This lid closes a valve's switch box and carries its position display. Heights are from the seam, x and y from the shaft's axis.

- **Base:** rim from x = −61 to 41, 88 mm wide at mid-length and 70 at the ends, before its corners are rounded: by 10 mm at x = −61 and 25 mm at x = 41. A gasket, 1.7 to 5 mm inside the rim's edge, stands 0.45 mm proud until the rims meet. M5 threads at (−62, ±35) and (40, ±35).
- **Screws:** stay with the lid, on 7 mm retaining washers. Serrated 10 mm washers under their heads earth it.
- **Shaft:** turns in a bush 14 mm outside, from 8 to 24 mm high.
- **Display dome:** 70 mm flange seated at 17 mm, M4 screws at (±26, ±26), O-ring 58 x 1.5.
- **Contents:** switches reach 4.6 mm and their screws 7 mm, within 32 mm of the axis. They carry 230 V.
- **Environment:** IP65, hosed down.
- **Quantity:** 5,000 a year.

Only the middle has to be tall, for the dome's seat, the bush and the switch screws. The lid is therefore 8 mm high with a round turret of about 72 mm rising to 17, instead of 17 mm all over.

Die-cast A380 gives this shape with walls of 2.5 to 3 mm above a 5 mm rim, and as metal it can be earthed. It parts at the seam, and its inner and outer walls have draft. Only the bush's bore and the dome's threads are machined.

The bush is 16 mm long and the turret's roof 3 mm thick. A 21 mm hub runs 6 mm below the roof and 7 mm above it to hold the full length.

All screws stand outside the seals, so no thread can leak. The dome's are 36.8 mm from the axis, beyond a groove that ends at 30.75. That groove is 1.2 mm deep and squeezes its ring by 20%. It is left as cast, and straight sides would drag in the die, so each slopes by 5°: the groove is 2 mm across at the mouth and 1.8 at the floor, and the ring fills 78% of it. The cover's screws pass through ears outside the rim. A recess under each ear takes the retaining washer, and the lid is cut back 11 mm across for the serrated one.

The part in build123d (millimetres):

```python
"""Box cover."""

from math import radians, tan
from build123d import *

G18, G14 = 9.73, 13.16
THREADS = {3: (0.5, 2.5), 4: (0.7, 3.3), 5: (0.8, 4.2), 6: (1, 5), G18: (0.907, 8.8), G14: (1.337, 11.8), 20: (1.5, 18.5)}
RUN_OUT = 2.5
CORD = 1.5


def corners(x, y):
    return [(x, y), (-x, y), (-x, -y), (x, -y)]


BASE_FACE = Plane((0, 0, 0), (1, 0, 0), (0, 0, -1))
SEAM_Z = 32
WALL = 3
DRAFT = 2
BOX_ENDS, BOX_CORNER_Y, BOX_Y = (-61, 41), 35, 44
EARS = [(x, y) for x in (-62, 40) for y in (-BOX_CORNER_Y, BOX_CORNER_Y)]
EAR_D = 10.5
EAR_T = 6
LID_H = 8
TURRET_D = 72
TURRET_H = 17
CAPTIVE_RECESS = (7.6, 3)
BEARING_D, BEARING_L, BEARING_Z = 14, 16, (2, 40)
DOME_SCREWS = corners(26, 26)
DOME_THREAD = 6.2
DOME_SEAL = (58, 1.2)
UP, DOWN = (Align.CENTER, Align.CENTER, Align.MIN), (Align.CENTER, Align.CENTER, Align.MAX)
CUT = Mode.SUBTRACT


def on(plane, points, lift=0):
    """Places on a face."""
    return [plane.location * Pos(u, v, lift) for u, v in points]


def bore(d, depth):
    Cylinder(d / 2, depth, align=DOWN, mode=CUT)


def tapped(d, depth):
    pitch, core = THREADS[d]
    bore(d, depth)
    bore(core, depth + RUN_OUT * pitch)


def boss(d, height, draft=DRAFT, mode=Mode.ADD):
    Cone(d / 2, d / 2 - height * tan(radians(draft)), height, align=UP, mode=mode)


def cored(d, depth, draft=3):
    Cone(d / 2 - depth * tan(radians(draft)), d / 2, depth, align=DOWN, mode=CUT)


def box_plan(inset):
    left, right = BOX_ENDS
    with BuildSketch() as s:
        with BuildLine():
            for side in (-1, 1):
                ThreePointArc((left, side * BOX_CORNER_Y), ((left + right) / 2, side * BOX_Y), (right, side * BOX_CORNER_Y))
            for x in BOX_ENDS:
                Line((x, -BOX_CORNER_Y), (x, BOX_CORNER_Y))
        make_face()
        fillet(s.vertices().group_by(Axis.X)[0], 10)
        fillet(s.vertices().group_by(Axis.X)[-1], 25)
        if inset:
            offset(amount=-inset)
    return s.sketch


def box_ear(x, y, height):
    """A screw boss with a web toward the box."""
    with BuildPart() as p:
        with Locations((x, y)):
            boss(EAR_D, height, 1.5)
        with BuildSketch():
            SlotCenterPoint((0.93 * x, 0.9 * y), (x, y), 5)
        extrude(amount=height - 1, taper=1.5)
    return p.part


def cover_casting():
    """From the seam."""
    with BuildPart() as room:
        extrude(box_plan(2 + WALL), LID_H - 2.5, taper=4)
        fillet(room.edges().group_by(Axis.Z)[-1], 1)
        boss(TURRET_D - 4.5, TURRET_H - WALL, 3)
        with Locations(BASE_FACE.offset(-TURRET_H)):  # shaft boss
            boss(BEARING_D + 7, SEAM_Z + TURRET_H - BEARING_Z[1], mode=CUT)
        fillet(room.edges().group_by(Axis.Z)[-1], 1.5)
    with BuildPart() as groove:  # for the dome's O-ring, its sides sloped to leave the die
        with Locations(BASE_FACE.offset(-TURRET_H)):
            boss(DOME_SEAL[0] + 2 * CORD + 0.5, DOME_SEAL[1], 5)
            boss(DOME_SEAL[0] - 0.5, DOME_SEAL[1], -5, CUT)
    with BuildPart() as p:
        extrude(box_plan(0), LID_H, taper=3)
        fillet(p.edges().group_by(Axis.Z)[-1], 3)
        add([box_ear(x, y, EAR_T) for x, y in EARS])
        boss(TURRET_D + 1, TURRET_H)
        with Locations(DOME_SCREWS):
            boss(10, TURRET_H)
        add(room.part, mode=CUT)
        with Locations((0, 0, TURRET_H)):
            boss(BEARING_D + 7, BEARING_Z[1] + BEARING_L - SEAM_Z - TURRET_H)
        with Locations((0, 0, BEARING_Z[1] - SEAM_Z)):
            boss(BEARING_D - 0.6, BEARING_L, 2.4, CUT)
        add(groove.part, mode=CUT)
        with Locations(EARS):
            boss(6.2, EAR_T, 3.5, CUT)
            boss(*CAPTIVE_RECESS, 3.5, CUT)
            with Locations((0, 0, LID_H)):
                cored(EAR_D + 0.5, LID_H - EAR_T)
        with Locations(on(Plane.XY, DOME_SCREWS, TURRET_H)):
            cored(3.1, 6)
    return p.part


with BuildPart() as p:
    add(cover_casting())
    Hole(BEARING_D / 2)
    with Locations(on(Plane.XY, DOME_SCREWS, TURRET_H)):
        tapped(4, DOME_THREAD)

result = p.part
```
